- The fixed foot of a pressure holder for silicone cartridges on a robot's head.
- Datum: top of the shelf that carries it. The shelf is a slit clamp, 16 mm thick, with a 44 mm bore.
- Above: a removable pressure tube, 56 mm outside. It has a male M55 × 1.5 thread from 8 to 16 mm, a plain 52.8 mm nose that ends at 4.2 mm, and a shoulder that seats at 19 mm.
- Between tube and base: an O-ring 50 × 1.5 mm.
- The cartridge, 49 mm across, stands at 3 mm.
- Below: a glue outlet with a male M24 × 1.5 thread comes up the middle to 1.4 mm, and seats against the base at -16 mm.
- Air pressure: 7 bar. If the tube is unscrewed too early, air must escape while the thread still holds.
- 300 a year.

Every mating surface is round about one axis, so the base is turned from aluminium 6061-T6, threaded from both ends and anodised black.

A 43.95 mm neck fits the clamp, and a 62 mm flange rests on the shelf. The floor at 3 mm leaves 1.2 mm under the tube's nose, which squeezes the O-ring by 20%. A 53 mm bore backs the ring against the pressure.

Air lifts the tube with 0.7 × π/4 × 53² = 1,540 N. The M55 × 1.5 thread holds it over 7 mm, or more than four turns. Its wall outside is about 2.5 mm thick.

A quarter turn raises the tube by 0.375 mm. The gap is then 1.58 mm, more than the ring's 1.5 mm, and air passes the nose to two 3 mm vents drilled at 9 mm. More than four turns are still engaged. A recess below the thread lets the tool run out and joins the vents all round.

The M24 × 1.5 thread runs through the full 19 mm below.

The part in CadQuery (millimetres):

```python
"""Holder base. The tube's end presses an O-ring on its floor. A quarter turn back lets the air out by two vents while four turns still hold"""

import cadquery as cq

HOLDER_SHELF_T = 16
HOLDER_NECK = 44
HOLDER_D = 56
HOLDER_FLOOR = 3
COLLAR_TOP = 19
TUBE_THREAD = 55
CONE_THREAD = 24
SEAL_BORE = 53
SEAL_BORE_TOP = 6
HOLDER_VENT_D, HOLDER_VENT_Z = 3, 9
RECESS_L = 3
COLLAR_FLANGE = 6

neck, thread, relief = (HOLDER_NECK - 0.05) / 2, TUBE_THREAD / 2, SEAL_BORE_TOP + RECESS_L
base = (
    cq.Workplane("XZ")
    .polyline([
        (CONE_THREAD / 2, -HOLDER_SHELF_T), (neck - 0.5, -HOLDER_SHELF_T), (neck, 0.5 - HOLDER_SHELF_T), (neck, 0), (31, 0),
        (31, COLLAR_FLANGE), (30, COLLAR_FLANGE + 1), (30, COLLAR_TOP - 1), (29, COLLAR_TOP), (thread, COLLAR_TOP),
        (thread, relief), (thread + 0.2, relief), (thread + 0.2, SEAL_BORE_TOP), (SEAL_BORE / 2, SEAL_BORE_TOP),
        (SEAL_BORE / 2, HOLDER_FLOOR), (CONE_THREAD / 2, HOLDER_FLOOR),
    ])
    .close()
    .revolve(360, (0, 0, 0), (0, 1, 0))
)
for plane, length in (("YZ", HOLDER_D), ("XZ", -HOLDER_D)):
    vent = cq.Workplane(plane, origin=(0, 0, HOLDER_VENT_Z)).circle(HOLDER_VENT_D / 2).extrude(length)
    base = base.cut(vent)

result = base
```
